- Covers the ring of screws where two links of a robot arm join, so that milk and dirt stay out and the arm looks smooth.
- Seat: a cylindrical recess 96.6 mm in diameter and 8.5 mm wide, at the end of a part 98 mm across.
- Under it: twelve M5 threaded holes, their screws' ends 0.3 mm below the seat; and one slot for a drive pin, 5 mm wide, cut through the wall from the part's end to 7 mm behind it.
- Fitting: by hand, over the 98 mm part and into the recess; removable for service and reusable.
- It should stand no more than 1 mm proud.
- Wiped daily with water and mild cleaner; no load but its own grip.
- 1,800 a year.

The band has to stretch, grip and come off again, so it is a closed ring of rubber. EPDM stands water and mild cleaners. A two-part press mould gives a ring without a joint, and 1,800 a year carry its cost.

It is moulded 95.8 mm inside. On the 96.6 mm seat it stays stretched by 0.8%, which holds it without adhesive. Passing over the 98 mm part takes 2.3%, easy by hand.

The width is the recess's full 8.5 mm, so no groove is left beside it. The section is 1.5 mm thick: stiff enough to bridge the 5 mm holes and the slot, which is as wide, and about 0.8 mm proud once fitted. The section is a plain rectangle, so the band fits either way round.

CAD program (build123d, mm):

```python
"""Shoulder band."""

from dataclasses import dataclass
from math import cos, radians
from build123d import *

BAND_W, BAND_T, BAND_PROUD, BAND_GRIP = 8.5, 0.7, 0.4, 0.4
MOUTH_WALL = 7
SPIGOT_PLAY = 0.04
CLOSE, JOURNAL_GRIP = 0.01, 0.006  # play of the pilots that centre motor and output on the gear, and of floating rings; grip of pressed rings
PILLAR_STEP = 15  # between the seats on the seam's high and low side
GEAR_FACE = -3  # the gear's output face, ahead of the housing's front
PLATE = 3.5
PLATE_PILOT = 1.5
FLOOR = 5
BEARING_W, WINDING, WAVE_SPRING, LIP = 4, 3, 1.5, 1
KEY_L = 6
SHAFT_NOSE = 7
CAM_HUB = 7
BRAKE_HUB_WALL = 3.6  # at the corners of the hub's square
SHIELD = 1
STANDOFF = 8
SHIM = 1  # under each standoff; chosen from 0.5 to 1.5 in steps of 0.1, by a depth gauge from the standoffs' tops to the output's disc
READ_GAP = 1.4
DISC_LIP = 0.8
DISC_FLOOR = 2.5


def evenly(count, first=0.0):
    return [first + 360 * k / count for k in range(count)]


@dataclass(frozen=True)
class Size:
    """One size of joint. z runs along its axis from the housing's front to the cap, +x along the side branch."""

    name: str
    d: float  # housing
    centre: float  # z of the branch's axis
    branch: float  # axis to the branch's face
    top: float  # z of the cap's top
    cap: float  # height of the cap at the axis
    cap_screws: tuple
    pillar: int  # from the cap's top to its upper seats
    screws: int  # of a coupling
    gear: int  # catalogue size of the hat-type strain wave unit
    gear_d: float
    gear_l: float
    spline_l: float
    gear_screw: int
    gear_holes: tuple  # in its flexspline, in its circular spline
    stator_d: float  # frameless motor
    stator_bore: float
    stack: float
    shaft_d: float
    nose_d: float  # under seal and wave generator; the front bearing passes over it
    tube_d: float
    brake_l: float
    brake_screw: int

    r = property(lambda j: j.d / 2)
    mouth_r = property(lambda j: j.r - MOUTH_WALL)
    spigot_r = property(lambda j: j.mouth_r - SPIGOT_PLAY / 2)
    seat_r = property(lambda j: j.r - BAND_T)  # under the band
    collar_r = property(lambda j: j.r - 3)
    seam = property(lambda j: j.top - j.cap)
    pillar_at = property(lambda j: j.r - 6.5)
    gear_circle = property(lambda j: j.gear_d - 6)
    spline_d = property(lambda j: j.gear_d - 20)
    output_circle = property(lambda j: j.spline_d - (8 if j.gear == 20 else 6))
    flex_r = property(lambda j: round(j.gear * 1.27, 1))  # the size is the pitch circle in tenths of an inch
    race_r = property(lambda j: j.spline_d / 2 + 1)
    front_o_ring = property(lambda j: round(2 * j.flex_r + 1.8))
    rear_o_ring = property(lambda j: j.spline_d + 4)
    nose_r = property(lambda j: (j.nose_d - CLOSE) / 2)
    nut_thread = property(lambda j: j.tube_d + 5)  # M22x1, M20x1, M17x1
    hub_r = property(lambda j: j.shaft_d / 2 + BRAKE_HUB_WALL)
    journal_r = property(lambda j: (j.shaft_d + JOURNAL_GRIP) / 2)
    bearing_r = property(lambda j: j.shaft_d / 2 + 3.5)
    brake_pilot_r = property(lambda j: j.bearing_r + 1.5)
    tube_seat_r = property(lambda j: (j.tube_d + 6 + 2 * CLOSE) / 2)
    case_r = property(lambda j: j.stator_d / 2 + 3)  # motor housing
    shield_r = property(lambda j: j.case_r - 1)
    brake_circle = property(lambda j: j.stator_d - 7)
    z_race = property(lambda j: GEAR_FACE + j.spline_l)
    z_plate = property(lambda j: GEAR_FACE + j.gear_l)
    z_seal = property(lambda j: j.z_front - WAVE_SPRING - LIP - BEARING_W)
    z_front = property(lambda j: j.z_case + PLATE_PILOT - BEARING_W)  # front bearing
    z_case = property(lambda j: j.z_plate + PLATE)
    z_shoulder = property(lambda j: j.z_race + j.gear_screw - 7)
    z_stack = property(lambda j: j.z_case + PLATE_PILOT + 1 + WINDING)
    z_lead = property(lambda j: j.z_stack + j.stack + WINDING / 2)
    z_floor = property(lambda j: j.z_stack + j.stack + WINDING + 1)
    z_brake = property(lambda j: j.z_floor + FLOOR)
    z_shield = property(lambda j: j.z_brake + j.brake_l)
    z_tail = property(lambda j: j.z_shield + 4)  # end of the motor shaft
    z_hub = property(lambda j: j.z_tail - DISC_FLOOR)  # end of the brake hub
    z_board = property(lambda j: j.z_shield + SHIELD + SHIM + STANDOFF)
    z_disc = property(lambda j: j.z_board - READ_GAP)
    z_tube = property(lambda j: j.z_disc - DISC_LIP)  # end of the output tube
    keys = property(lambda j: ((j.nose_d / 2, SHAFT_NOSE + CAM_HUB - KEY_L / 2), (j.shaft_d / 2, j.z_brake + 5)))  # radius, z
    bolts = property(lambda j: evenly(j.gear_holes[0]))
    index = property(lambda j: [180 + 180 / j.gear_holes[0]])
    output_bolts = property(lambda j: evenly(j.gear_holes[1], 90 / j.screws))  # some catalogues space these unevenly

    @property
    def coupling(self):
        """Angles of the radial screws; one pair stands closer, so that a coupling fits one way only."""
        even = evenly(self.screws, 180 / self.screws)
        return [even[0] - 3, *even[1:-1], even[-1] + 3]

    @property
    def pillars(self):
        """Angle of each cap screw, and z of its seat in the housing."""
        return [(a, self.top - self.pillar - PILLAR_STEP * (cos(radians(a)) < 0)) for a in self.cap_screws]


LARGE = Size("Shoulder", d=98, centre=58, branch=68, top=126, cap=24.5, cap_screws=(45, 135, 225, 315), pillar=19, screws=12,
             gear=20, gear_d=90, gear_l=29, spline_l=8.5, gear_screw=35, gear_holes=(12, 16),
             stator_d=70, stator_bore=44, stack=20, shaft_d=30, nose_d=28, tube_d=17, brake_l=19.5, brake_screw=25)


def outline(points, plane=Plane.XZ):
    """A closed sketch. A third number is the radius of the arc that ends at that point, + clockwise."""
    with BuildSketch(plane, mode=Mode.PRIVATE) as sketch:
        with BuildLine():
            for a, b in zip(points, [*points[1:], points[0]]):
                RadiusArc(a[:2], b[:2], b[2]) if len(b) == 3 else Line(a[:2], b)
        make_face()
    return sketch.sketch


def turned(points, mode=Mode.ADD):
    """Revolves a half section of (r, z) about z."""
    revolve(outline(points), Axis.Z, mode=mode)


def ring(r0, r1, z0, z1):
    return [(r0, z0), (r1, z0), (r1, z1), (r0, z1)]


def band_section(j):
    return ring(j.seat_r - BAND_GRIP, j.r + BAND_PROUD, -BAND_W, 0)


j = LARGE
points = band_section(j)

with BuildPart() as piece:
    turned(points)

result = piece.part
```
